This piece shrouds a thruster's propeller and hangs the whole thruster under a frame rail. The datum is the shaft's axis and the motor can's mouth, positive toward the propeller. The propeller is 100 mm in diameter, with its hub from 16 to 34.

The can is 48 outside and reaches back from the mouth. Three radial M3 screws, 120 degrees apart, enter it at -5.5. The rail runs parallel to the shaft. It is 25.4 wide, its centre is 85.3 to one side, and its underside is 7 above the axis. Its slot takes M5 T-nuts.

Thrust is 40 N either way. Someone will also lift the vehicle by this piece, so allow 190 N up or down at the axis. There is one on each side of the vehicle, and I want a single design for both. It mustn't take in water.

For two curved pieces a year, printing needs no tooling. I print in PETG, solid, so that no hollow can fill with water.

The ring is 124 outside and 60 long, with a 103 throat that leaves 1.5 round the blades. Three 4 mm struts join it to a 70 mm collar, bored 48.3 to slide over the can.

The foot is 14 thick and centred on the axis, so its top meets the rail's underside at 7. Turned over, it does the same on the other side, and one shape serves both.

Lifting is the worst load. Pushed down, 190 N x 85.3 mm acts at the screws, on a section 110 x 14 less two 5.5 holes, which gives about 5 MPa. The part stands on its collar and foot in the printer, so this bending runs along the layers and doesn't pull them apart. Two M5 screws, 80 apart, share the thrust.

CAD program (CadQuery, mm):

```python
"""Surge nozzle."""

import math
import cadquery as cq

BAR = 25.4
WIDTH = 12 * BAR
SIDE_Y = (WIDTH - BAR) / 2
M5_HOLE = 5.5
RADIAL_Z = 5.5
RADIAL_ANGLES = (60, 180, 300)
M3_HOLE = 3.4
SURGE_NOZZLE = (124, 103, 60)
COLLAR_D, COLLAR_BORE, STRUT = 55, 48.3, 4
SURGE_COLLAR = (70, 32)
PYLON_T, FIN_T, FIN_END, FIN_HOLES_Z = 18, 14, (36, 50), (-55, 25)
SURGE_Y = 225
UP = (0, 0, 1)


def polar(radius, angle):
    return radius * math.cos(math.radians(angle)), radius * math.sin(math.radians(angle))


def plate(points, thickness):
    """A plate through points in XZ, centred on that plane."""
    return cq.Workplane("XZ").polyline(points).close().extrude(thickness / 2, both=True)


def radial(angle, radius, z):
    """A workplane on a round piece's side, looking outward."""
    return cq.Workplane(cq.Plane(origin=(*polar(radius, angle), z), xDir=UP, normal=(*polar(1, angle), 0)))


def nozzle_body(size, collar, root):
    """Kort nozzle on three struts from a collar that slides over the can."""
    outside, throat, length = size[0] / 2, size[1] / 2, size[2]
    body = (
        cq.Workplane("XZ")
        .moveTo(outside - 3, 0)
        .radiusArc((outside, 3), -3)
        .lineTo(outside - 1, length)
        .lineTo(throat + 1.5, length)
        .lineTo(throat, length - 10)
        .lineTo(throat, 13)
        .radiusArc((outside - 4.5, 0), -26)
        .close()
        .revolve(360, (0, 0), (0, 1))
    )
    sleeve = (
        cq.Workplane("XZ")
        .polyline([(COLLAR_BORE / 2, -collar), (COLLAR_D / 2 - 1.5, -collar), (COLLAR_D / 2, 3 - collar), (COLLAR_D / 2, -1), (COLLAR_BORE / 2, -1)])
        .close()
        .revolve(360, (0, 0), (0, 1))
    )
    body = body.union(sleeve)
    strut = plate(
        [(COLLAR_BORE / 2 + 1, -root), (COLLAR_D / 2, -root), (outside - 2, 1), (outside - 2, 9), (throat - 2, 9), (COLLAR_BORE / 2 + 1, -2)],
        STRUT,
    )
    for angle in RADIAL_ANGLES:
        body = body.union(strut.rotate((0, 0, 0), (0, 0, 1), angle + 60))
        seat = radial(angle, COLLAR_D / 2 - 0.4, -RADIAL_Z).circle(3.6).extrude(2)
        screw = radial(angle, COLLAR_D / 2 - 0.4, -RADIAL_Z).circle(M3_HOLE / 2).extrude(-5)
        body = body.cut(seat).cut(screw)
    return body


reach, collar, inner, ring = SURGE_Y - SIDE_Y, SURGE_COLLAR[0], COLLAR_BORE / 2 + 1, SURGE_NOZZLE[0] / 2 - 4
pylon = plate([(inner, -collar), (ring, -collar), (ring, 2), (inner, -4)], PYLON_T)
# foot under the rail
foot = plate([(ring, -collar), (reach + BAR / 2, -collar), (reach + BAR / 2, FIN_END[0]), (ring, FIN_END[1])], FIN_T)
fin_holes = (
    cq.Workplane("XZ")
    .pushPoints([(reach, z) for z in FIN_HOLES_Z])
    .circle(M5_HOLE / 2)
    .extrude(FIN_T, both=True)
)

result = nozzle_body(SURGE_NOZZLE, *SURGE_COLLAR).union(pylon).union(foot).cut(fin_holes)
```
